This piece joins a multicopter's arm tube to its folding hinge. Datum: the hinge pin's centre, x outward, z up.

- Pin: 4.97 mm, across a fork 26.4 mm wide inside, whose cheeks end at x = 8. The fork's back wall is at x = -32, up to z = 28, with 4.5 mm inner corners.
- A 5 x 10 x 1.5 mm rubber washer on each side must be squeezed by a fifth.
- Tube: 25 mm outside, rising 5 degrees from (0, 14), starting 16 mm along. Its top has a 4 x 6 mm end notch and a 3.2 mm hole 29 mm from the end.
- A latch bar 12.5 mm wide swings in from +y and shuts along x, at z = 33, out to x = -14. It needs a stop at shut.
- Folded 85 degrees down, the arm rests on a plate edge at x = -6, z = -7 to -10.
- A 12 mm cable plug enters at z = 10 through the back wall. The leads must slip free in folding.
- Thrust: 33 N, 326 mm from the pin.
- Quantity: 18 a year.

Thrust makes 33 x 0.326 = 10.8 N m about the pin, and a solid stop should take it. I give the root a tail that butts on the fork's back wall. The useful contact lies between z = 21 and 28 and is 16 mm wide between the rounded corners. At a mean lever of 24.5 mm it carries 440 N, or 4 MPa, which PA12 bears easily.

Below z = 21 the tail is open in an 18 mm channel, so the leads slip out as the arm folds. A sloping belly meets the plate edge at 85 degrees. A small lug on top stops the latch.

The body is 26 mm wide. Seats 1 mm deep leave each washer 1.2 mm of room, which squeezes it by a fifth. The pin's bore is reamed to 5.03 mm.

The tube sits 41 mm deep in a slit 32 mm sleeve with two pinch screws. A key fits its notch and a lock screw enters its hole, in case the nylon creeps. Powder printing makes all this in one piece without tooling.

CAD program (build123d, mm):

```python
"""Arm root. Turns on the hinge pin. The tail butts on the fork in flight, the belly on the lower plate when folded."""

import math
from build123d import *

M3_CLEAR = 3.4
HEAD_ROOM = 6.2
NUT_T = 2.4
NUT_ROOM = 5.5
INSERT_D = 4
INSERT_HOLE = 7.5
LOCK_D = 8
LOCK_H = 6.5
LUG_HALF, LUG_W, LUG_EDGE, SLIT = 6, 10, 4.5, 2
SLIP, LEAD_IN = 0.25, 0.5  # play of a tube in its clamp, and the chamfer at the mouth
FOLD = 85
ROOT_PIN_HOLE = 5.03
PIN_CHAMFER = 0.4
ROOT_W = 26
KNUCKLE_R = 6
TAIL_L, TAIL_H, TAIL_CHAMFER, TAIL_STOP = 32, 33, 2, (8, 4.5, 5)
BRAKE_SEAT = 1
FORK_R = 4.5
FORK_WAY_D = 15
LATCH_X = -39
LATCH_NOSE = 25
LATCH_W = 12.5
RAMP_ANGLE = 15
DIHEDRAL, TUBE_RISE = 5, 14
ARM_D = 25
ARM_START = 16
SLEEVE_D, ROOT_SLEEVE = 32, (12, 57)
NOTCH_W = 4
ARM_LOCK = 29
WAY_D = 14
UP = (Align.CENTER, Align.CENTER, Align.MIN)
DOWN = (Align.CENTER, Align.CENTER, Align.MAX)
FLIP = Rot(180, 0, 0)


def polar(radius, angle):
    return Vector(radius, 0).rotate(Axis.Z, angle)


def frame_at(origin, x_dir, z_dir):
    return Plane(origin, x_dir, z_dir).location


def lock_seat(place, d):
    """Where a lock screw's head bears: place lies on the axis of a tube of d, with z toward the screw."""
    return place * Pos(0, 0, d / 2 + LOCK_H)


TUBE = Pos(0, 0, TUBE_RISE) * Rot(0, -DIHEDRAL, 0)
ROOT_CLAMPS = [TUBE * frame_at((ROOT_SLEEVE[1] - back, 0, 0), (0, 0, -1), (1, 0, 0)) for back in (7, 23)]
ROOT_LOCK = lock_seat(TUBE * Pos(ARM_START + ARM_LOCK, 0, 0), ARM_D)
BRAKE_SEATS = [Rot(side * 90, 0, 0) * Pos(0, 0, ROOT_W / 2 - BRAKE_SEAT) for side in (-1, 1)]


def screw_seat(clamp, d):
    """Where the head of a clamp's M3 screw bears."""
    return clamp * Pos(d / 2 + LUG_EDGE, LUG_HALF, 0) * Rot(-90, 0, 0)


def nut_seat(seat):
    """The floor of the pocket for a clamp's lock nut."""
    return seat * Pos(0, 0, NUT_T - 2 * LUG_HALF) * FLIP


def head_room(seat):
    with Locations(seat):
        Cylinder(HEAD_ROOM / 2, 12, align=UP, mode=Mode.SUBTRACT)
        Cylinder(M3_CLEAR / 2, 2 * LUG_HALF, align=DOWN, mode=Mode.SUBTRACT)


def nut_room(seat):
    with BuildSketch(Plane(nut_seat(seat)), mode=Mode.PRIVATE) as pocket:
        RegularPolygon(NUT_ROOM / 2, 6, major_radius=False)
    extrude(pocket.sketch, 14, mode=Mode.SUBTRACT)


def pinch(clamp, d, slit=LUG_W):
    """Two lugs on a sleeve round a tube of d, with the slit between them and room for screw and nut."""
    with Locations(clamp * Pos(d / 2 + LUG_EDGE + 0.25, 0, 0)):
        Box(2 * LUG_EDGE - 0.5, 2 * LUG_HALF, LUG_W)
    with Locations(clamp * Pos(d / 2 + LUG_EDGE - 0.5, 0, 0)):
        Box(2 * LUG_EDGE + 3, SLIT, slit, mode=Mode.SUBTRACT)
    head_room(screw_seat(clamp, d))
    nut_room(screw_seat(clamp, d))


def bore(mouth, d, depth, through=False):
    """A tube's seat, down from its mouth, with a lead-in."""
    r = (d + SLIP) / 2
    with Locations(mouth):
        Cylinder(r, depth, align=DOWN, mode=Mode.SUBTRACT)
    for end in [mouth, mouth * Pos(0, 0, -depth) * FLIP][:1 + through]:
        with Locations(end):
            Cone(r, r + LEAD_IN, LEAD_IN, align=DOWN, mode=Mode.SUBTRACT)


def insert_holes(*seats):
    with Locations(*seats):
        Cylinder(INSERT_D / 2, INSERT_HOLE, align=DOWN, mode=Mode.SUBTRACT)


def lock_boss(seat):
    """Its screw places the tube, and keeps it when the clamp's nylon has crept."""
    with Locations(seat):
        Cylinder(LOCK_D / 2, LOCK_H - 1, align=DOWN)
    insert_holes(seat)


def tube_key(end):
    """The key at the floor of an arm socket; x points into the tube."""
    with Locations(end * Pos(1.5, 0, ARM_D / 2 - 0.3)):
        Box(4, NOTCH_W - 0.3, 2)


start, end = ROOT_SLEEVE
belly = polar(KNUCKLE_R, FOLD - 180)
with BuildPart() as root:
    with BuildSketch(Plane.XZ):
        Polygon((-TAIL_L, 4), (-KNUCKLE_R, 0), belly, belly + polar(13, FOLD - 90), (start + 10, 1), (start + 10, 28), (-8, TAIL_H), (-TAIL_L, TAIL_H), align=None)
        Circle(KNUCKLE_R)
    extrude(amount=ROOT_W / 2, both=True)
    fillet(root.edges().filter_by(Axis.Z).group_by(Axis.X)[0], FORK_R + 0.5)
    with BuildSketch(Plane.XZ), Locations((-TAIL_L, TAIL_H)):
        Polygon((0, 0), (0, -TAIL_CHAMFER * math.tan(math.radians(RAMP_ANGLE))), (TAIL_CHAMFER, 0), align=None)
    extrude(amount=ROOT_W / 2, both=True, mode=Mode.SUBTRACT)
    with Locations((LATCH_X + LATCH_NOSE - TAIL_STOP[0], -(LATCH_W + TAIL_STOP[1]) / 2, TAIL_H)):
        Box(*TAIL_STOP, align=UP)  # the latch shuts against it
    with Locations(TUBE * Pos(start, 0, 0) * Rot(0, 90, 0)):
        Cylinder(SLEEVE_D / 2, end - start, align=UP)
    bore(TUBE * Pos(end, 0, 0) * Rot(0, 90, 0), ARM_D, end - ARM_START)
    tube_key(TUBE * Pos(ARM_START, 0, 0))
    lock_boss(ROOT_LOCK)
    for clamp in ROOT_CLAMPS:
        pinch(clamp, ARM_D)
    with Locations(TUBE * Pos(end, 0, -ARM_D / 2)):
        Box(2 * 34, SLIT, 20, mode=Mode.SUBTRACT)
    with Locations(TUBE * Rot(0, 90, 0)):
        Cylinder(WAY_D / 2, 2 * TAIL_L + 4, mode=Mode.SUBTRACT)
    with Locations((-KNUCKLE_R - 1, 0, 21)):  # the leads slip out of this channel as the arm folds
        Box(TAIL_L, FORK_WAY_D + 3, 30, align=(Align.MAX, Align.CENTER, Align.MAX), mode=Mode.SUBTRACT)
    with Locations(*BRAKE_SEATS):
        Cylinder(KNUCKLE_R + 1, BRAKE_SEAT, align=UP, mode=Mode.SUBTRACT)
        CounterSinkHole(ROOT_PIN_HOLE / 2, ROOT_PIN_HOLE / 2 + PIN_CHAMFER, counter_sink_angle=90)

result = root.part
```
